A palletizing arm turns on a hollow reducer, and its cables rise through the middle. The motor stands beside the axis. A gear round the cables must take the motor's torque to the reducer; 300 a year.

Heights run from the gear's lower end.

- Motor pinion: 30 teeth, module 2, 150 mm from the axis, from 66 to 92 mm.
- Reducer: three gears of 35 teeth, module 2, 92 mm from the axis, from 19 to 37 mm. The opening round them is 128 mm across at the axis and ends at 40 mm.
- Fixed cable tube: 80 mm outside.
- Ball bearings 100 × 125 × 13 at 0 to 13 and 95 to 108 mm.
- Chamber roof: 95 mm.
- 352 N m at most, 750 rpm, in grease. The waist must not feel slack.

The centre distances fix the teeth: 2 × 150 / 2 − 30 = 120 above, and 2 × 92 / 2 − 35 = 57 below. Cutting both on one body leaves no joint between them that could work loose or add play.

The peak torque is 352 / 0.12 = 2.9 kN at the large teeth, and 352 / 0.057 = 6.2 kN at the small ones, shared by three gears. Case-hardened 16MnCr5 gives hard flanks over a tough core; flanks and journals are ground afterwards.

The small teeth are 118 mm over their tips and pass the 128 mm opening. The 31 mm between the two rows lets a hob of up to 60 mm finish the small teeth at full depth without touching the large wheel.

The bore is 86 mm, 3 mm clear of the tube all round, which leaves 7 mm of wall under the bearings. The 107 mm neck forms a shoulder for each inner ring.

The part in CadQuery (millimetres):

```python
"""Centre gear."""

import math
import cadquery as cq

LEAD = 0.8  # lead-in chamfers


def polar(radius, angle):
    return (radius * math.cos(math.radians(angle)), radius * math.sin(math.radians(angle)))


WAIST_RV_MODULE, WAIST_RV_SUN_TEETH = 2, 57
TUBE_OUTSIDE = 80
WAIST_MODULE = 2
WAIST_WHEEL_TEETH = 120
WAIST_BEARING = (100, 125, 13)

PRESSURE_ANGLE, BACKLASH = 20, 0.06  # taken off each gear's teeth


class Teeth:
    def __init__(self, module, count, low, high):
        self.module = module
        self.count = count
        self.low = low
        self.high = high

    @property
    def tip(self):
        return self.module * (self.count + 2)

    @property
    def root(self):
        return self.module * (self.count - 2.5)

    def gaps(self):
        """The involute gaps between the teeth; a tooth points along x."""
        pitch = self.module * self.count / 2
        base = pitch * math.cos(math.radians(PRESSURE_ANGLE))
        involute = lambda r: math.sqrt(r * r - base * base) / base - math.acos(base / r)
        half_gap = lambda r: math.degrees((math.pi * self.module / 2 + BACKLASH) / 2 / pitch + involute(r) - involute(pitch))
        start, end = self.root / 2, self.tip / 2 + 0.1
        right, left = [[polar(r, side * half_gap(r)) for r in (start, 0.6 * start + 0.4 * end, end)] for side in (-1, 1)]
        cutter = (
            cq.Workplane("XY", origin=(0, 0, self.low))
            .moveTo(*right[0])
            .threePointArc(right[1], right[2])
            .lineTo(end + 0.5, 0)
            .lineTo(*left[2])
            .threePointArc(left[1], left[0])
            .close()
            .extrude(self.high - self.low)
            .val()
        )
        return [cutter.rotate(cq.Vector(0, 0, 0), cq.Vector(0, 0, 1), 360 * (k + 0.5) / self.count) for k in range(self.count)]


CENTRE_GEAR_LENGTH, CENTRE_GEAR_NECK, CENTRE_GEAR_BORE = 108, 107, TUBE_OUTSIDE + 6
CENTRE_GEAR_JOURNAL = WAIST_BEARING[0] + 0.025  # m5
SUN, WHEEL = Teeth(WAIST_RV_MODULE, WAIST_RV_SUN_TEETH, 17, 37), Teeth(WAIST_MODULE, WAIST_WHEEL_TEETH, 68, 90)

# corners (diameter, height) of the turned piece
CENTRE_GEAR_SECTION = [
    (CENTRE_GEAR_BORE, 0), (CENTRE_GEAR_JOURNAL, 0), (CENTRE_GEAR_JOURNAL, WAIST_BEARING[2]), (CENTRE_GEAR_NECK, WAIST_BEARING[2]),
    *[corner for t in (SUN, WHEEL) for corner in ((CENTRE_GEAR_NECK, t.low), (t.tip, t.low), (t.tip, t.high), (CENTRE_GEAR_NECK, t.high))],
    (CENTRE_GEAR_NECK, CENTRE_GEAR_LENGTH - WAIST_BEARING[2]), (CENTRE_GEAR_JOURNAL, CENTRE_GEAR_LENGTH - WAIST_BEARING[2]),
    (CENTRE_GEAR_JOURNAL, CENTRE_GEAR_LENGTH), (CENTRE_GEAR_BORE, CENTRE_GEAR_LENGTH),
]


def make_centre_gear():
    blank = (
        cq.Workplane("XZ")
        .polyline([(diameter / 2, height) for diameter, height in CENTRE_GEAR_SECTION])
        .close()
        .revolve(360, (0, 0, 0), (0, 1, 0))
    )
    blank = blank.faces("<Z or >Z").edges(cq.selectors.RadiusNthSelector(0)).chamfer(0.5)
    blank = blank.faces("<Z or >Z").edges(cq.selectors.RadiusNthSelector(-1)).chamfer(LEAD)
    return blank.cut(cq.Compound.makeCompound(SUN.gaps() + WHEEL.gaps()))


result = make_centre_gear()
```
